When a cabinet handle is unlocked, its lever should spring out far enough to be gripped. Please design the spring.

The lever turns on a 5 mm pin across a slot 7 mm wide in the shaft's head. The slot's floor lies 4 mm behind the pin's axis and runs on down along the lever. The lever's inner face lies in front; with the lever folded, it is 7.7 mm ahead of the pin's axis at a point 15 mm below it. The spring pushes these two apart.

We want at least 120 N mm with the lever folded, where it spends nearly all its life. It then has to work for 50,000 openings, outdoors, from -30 to +80 °C. Quantity: 20,000 a year.

The push is between two faces that turn about a pin, so a torsion spring round that pin fits directly. Stainless spring wire needs no coating.

The slot sets the coil. With 1.2 mm wire at 1.25 pitch, about 4.5 turns take 6.8 of the 7 mm. A mean diameter of 8 leaves a 6.8 bore, so the coil can tighten without gripping the 5 mm pin. It lies on the slot's floor.

Both legs are 15 long and run down the lever. Folded, they stand 9.7 degrees apart, one on the floor and the other against the lever's inner face.

The legs bend too, and count as 2 x 15 / (3π x 8) = 0.4 turns. The rate is 190,000 x 1.2⁴ / (64 x 8 x 4.87) = 158 N mm per radian. Wound 45 degrees from free, the spring would give 124 N mm, barely more than the 120 wanted. So it is made with its legs 59.7 degrees apart: folding then winds it 50 degrees, which gives 138 N mm. Plain bending stress is then 32 x 138 / (π x 1.2³) = 810 MPa, and somewhat more at the inside of the coil. Folding winds the coil tighter, the direction that suits it.

The part in FreeCAD (millimetres):

```python
"""Lift spring, drawn as wound with the lever folded; free, its legs stand 59.7 degrees apart. Torsion spring about z; its first leg runs along -x."""

import math

import FreeCAD as App
import Part
from FreeCAD import Vector

COIL_WIRE, COIL_R, COIL_PITCH, COIL_TURNS, COIL_LEG, COIL_OPEN = 1.2, 4, 1.25, 4, 15, 9.7  # lift spring

turns = COIL_TURNS + (180 - COIL_OPEN) / 360
height = turns * COIL_PITCH
opening = math.radians(COIL_OPEN)

helix = Part.makeHelix(COIL_PITCH, height, COIL_R)
helix.Placement = App.Placement(
    Vector(0, 0, -height / 2), App.Rotation(Vector(0, 0, 1), -90)
)
coil = helix.Edges[0]
start, end = coil.Vertexes[0].Point, coil.Vertexes[-1].Point
tip = start + Vector(-COIL_LEG, 0, 0)
first = Part.makeLine(tip, start)
second = Part.makeLine(
    end, end + Vector(-math.cos(opening), math.sin(opening), 0) * COIL_LEG
)
wire = Part.Wire([first, coil, second])

profile = Part.Wire([Part.makeCircle(COIL_WIRE / 2, tip, Vector(1, 0, 0))])
spring = wire.makePipeShell([profile], True, False, 0)

result = spring
Part.show(result)
```
